Design the straight link between the elbow and the first wrist joint of a six-axis arm.

- At each end it slides over a spigot 69.9 mm in diameter and 25 mm long, and is bonded there. The spigots' shoulders are 259.6 mm apart. The elbow's is 75 mm across; the wrist's is 71 mm, with a rubber band 75 mm across beside it.
- A 4 mm pin, 6 mm long, goes through link and spigot at each end, 12.5 mm from the shoulder. Both pins lie on the same side. They set the two ends in line while the adhesive cures.
- Power and data wires run through the middle.
- A hose is strapped to the outside, so the surface must be smooth.
- Worst bending: 150 N m, the elbow joint's peak torque. The link should bend less than 0.3 mm.
- The mass hangs on the shoulder joint, so keep it low.

50 a year, for use indoors.

Low mass, a free middle and a smooth round outside point to a thin tube. Drawn 6061-T6 of 75 mm diameter and 3 mm wall is flush with the elbow's shoulder and the wrist's rubber band.

Drawn bores are not round or central enough for a thin glue line. Both ends are therefore bored on the lathe to 70 mm, which leaves 0.05 mm of adhesive all round. The bores are 26 mm deep, so the 25 mm spigots never touch bottom and the faced ends seat on the shoulders, though at the wrist only on a rim 0.2 mm wide.

- **Strength:** at a bored end the wall is 2.5 mm and the section modulus 9,990 mm³. 150 N m gives 15 MPa, away from the pin hole.
- **Stiffness:** with that moment along the whole length, the tube bends 150,000 x 259.6² / (2 x 69,000 x 440,000) = 0.17 mm.

The two 4.02 mm pin holes are reamed in one jig, because any twist between them would turn the wrist against the elbow. Small chamfers lead the spigots in without scraping off adhesive.

The model, in FreeCAD:

```python
"""Forearm tube."""

import math
import FreeCAD as App
import Part
from FreeCAD import Vector

FIT = 0.02  # the pin holes' clearance on the diameter
FOREARM = 392.3
SMALL_NOSE = 38
SMALL_REACH = 47.5
SMALL_PORT = 47.2
DOWEL_D = 4
FORE_D = 75
FORE_WALL = 3
BOND = 25
BORED = 0.5
ELBOW_RUN = 76
END_RING = SMALL_REACH - SMALL_NOSE  # the forearm's end ring, as far as it shows
FORE_TUBE = FOREARM - SMALL_PORT - END_RING - ELBOW_RUN


def polar(r, angle, z=0):
    return Vector(r * math.cos(math.radians(angle)), r * math.sin(math.radians(angle)), z)


def eased(points):
    """A lathe profile of (r, z) points; a third number chamfers that corner."""
    out = []
    for before, p, after in zip(points[-1:] + points[:-1], points, points[1:] + points[:1]):
        if len(p) == 2:
            out.append(tuple(p))
            continue
        for q in (before, after):
            f = p[2] / math.dist(p[:2], q[:2])
            out.append((p[0] + (q[0] - p[0]) * f, p[1] + (q[1] - p[1]) * f))
    return out


def section(points):
    corners = [Vector(r, 0, z) for r, z in eased(points)]
    return Part.Face(Part.makePolygon(corners + corners[:1]))


def link_pin(r, turn, z):
    """A pin's place, halfway along a bonded spigot whose lower end lies on that z."""
    return polar(r, turn, z + BOND / 2)


def link_tube_profile(d, wall, length):
    raw, bore, deep = d / 2 - wall, d / 2 - wall + BORED, BOND + 1
    return [(bore, 0, 0.3), (d / 2, 0, 0.2), (d / 2, length, 0.2), (bore, length, 0.3), (bore, length - deep), (raw, length - deep), (raw, deep), (bore, deep)]


d = FORE_D
wall = FORE_WALL
length = FORE_TUBE
turn = 180

tube = section(link_tube_profile(d, wall, length)).revolve(Vector(0, 0, 0), Vector(0, 0, 1), 360)
for z in (0, length - BOND):
    # starts 1 mm outside the tube and runs inwards through one wall
    hole = Part.makeCylinder((DOWEL_D + FIT) / 2, wall + 1, link_pin(d / 2 + 1, turn, z), polar(-1, turn))
    tube = tube.cut(hole)

result = tube
Part.show(result)
```
